Needed: the small wheel that runs on the inside of a mower's rubber track and carries the machine. There are 6,000 a year.

Measure sideways from the track's middle plane. The track's guide horns reach out to 34 mm, and a cover stands at 88. The axle's centre is 75 mm above the track's running face. Neighbouring axles are 158 mm apart, and a bar passes 80 mm above the centre.

The wheel turns on a sealed double-row ball bearing, 20 x 47 x 20.6 mm, whose inner ring sits from 44 to 64.6 on the fixed axle. The axle is 25 mm thick behind it and ends at 69. A bought sealing cap, 47 across and 7 thick, closes the outside.

If one track stands on a single stone, one wheel carries the whole machine: 9.2 kN. It turns at about 250 rpm in mud.

At 6,000 a year a forging die pays. A slug of 150 mm bar weighs 5.8 kg, while the finished wheel weighs about 2.5. C45 forges and turns well.

The wheel is a hub and a rim joined by a 10 mm web. Hub and rim walls lean by about 7 degrees, so that the forging leaves its die. The web's section across the 62 mm hub sees 9,200 / 620 = 15 MPa. The web's middle lies 5 mm outside the tread's, which adds about 9,200 x 5 / 1,033 = 45 MPa of bending. C45 yields at about 300, so the 60 MPa in all are safe.

The tread is 150 mm across, which leaves 8 mm to the next wheel, and 34 wide. It starts 4 mm outside the guide horns. Its middle lies within 1 mm of the bearing's middle, so the load hardly tilts the bearing.

The bore is turned for a press fit, because the outer ring turns with the wheel. A shoulder with a 40 mm opening stops the ring on one side and a circlip groove on the other. The hub runs on to 80 mm from the track's middle, to hold the cap beyond the axle's end.

The model, in OpenSCAD:

```openscad
// Track roller. z = 0 is the tread's inner face, 38 mm from the track's middle plane; z points away from that plane.

$fn = 192;

SEAT_N7 = 0.016;  // mean interference of the outer rings that turn with their wheels
ROLLER_R = 75;
WHEEL_W = 34;
HUB_W = 42;
HUB_D = 62;
WHEEL_BEARING = [20, 47, 20.6];  // 3204-2RS
WHEEL_SEAT = 6;  // the z at which the bearing starts
ARC_STEPS = 16;

function xy(p) = [p[0], p[1]];
function unit(v) = v / norm(v);

// The points of corner b, between its neighbours a and c, rounded to radius r.
function rounded(a, b, c, r) =
    let (
        back = unit(a - b),
        on = unit(c - b),
        half = acos(back * on) / 2,
        centre = b + unit(back + on) * r / sin(half),
        start = b + back * r / tan(half) - centre,
        from = atan2(start[1], start[0]),
        turn = (cross(back, on) < 0 ? 1 : -1) * (180 - 2 * half)
    )
    [for (i = [0:ARC_STEPS])
        let (angle = from + turn * i / ARC_STEPS)
        centre + r * [cos(angle), sin(angle)]];

// A face through corners [x, y] or [x, y, radius].
module outline(points) {
    n = len(points);
    polygon([
        for (i = [0:n - 1])
            let (p = points[i])
            each len(p) > 2
                ? rounded(xy(points[(i + n - 1) % n]), xy(p), xy(points[(i + 1) % n]), p[2])
                : [p]
    ]);
}

// Revolves [radius, z] corners about z.
module turned(profile) {
    rotate_extrude() outline(profile);
}

// Corners of the two forged faces: the inner one from the hub outward, the outer one from the tread inward.
hub = HUB_D / 2;
r = ROLLER_R;
inner = [[hub - 1, 2], [hub + 1, 17, 4], [r - 12, 17, 4], [r - 10, 0, 1.5]];
outer = [[r - 10, WHEEL_W, 1.5], [r - 11, 27, 4], [hub + 1, 27, 4], [hub - 1, HUB_W]];

tread = [[r - 2, 0], [r, 2], [r, WHEEL_W - 2], [r - 2, WHEEL_W]];

// The bearing's seat, with the groove of its clip and a shoulder below.
seat_r = (WHEEL_BEARING[1] - SEAT_N7) / 2;
clip = WHEEL_SEAT + WHEEL_BEARING[2];
wheel_bore = [
    [seat_r + 1, HUB_W], [seat_r, HUB_W - 1],
    [seat_r, clip + 1.85], [24.75, clip + 1.85], [24.75, clip], [seat_r, clip],
    [seat_r, WHEEL_SEAT], [20, WHEEL_SEAT], [20, 2]
];

turned(concat(inner, tread, outer, wheel_bore));
```
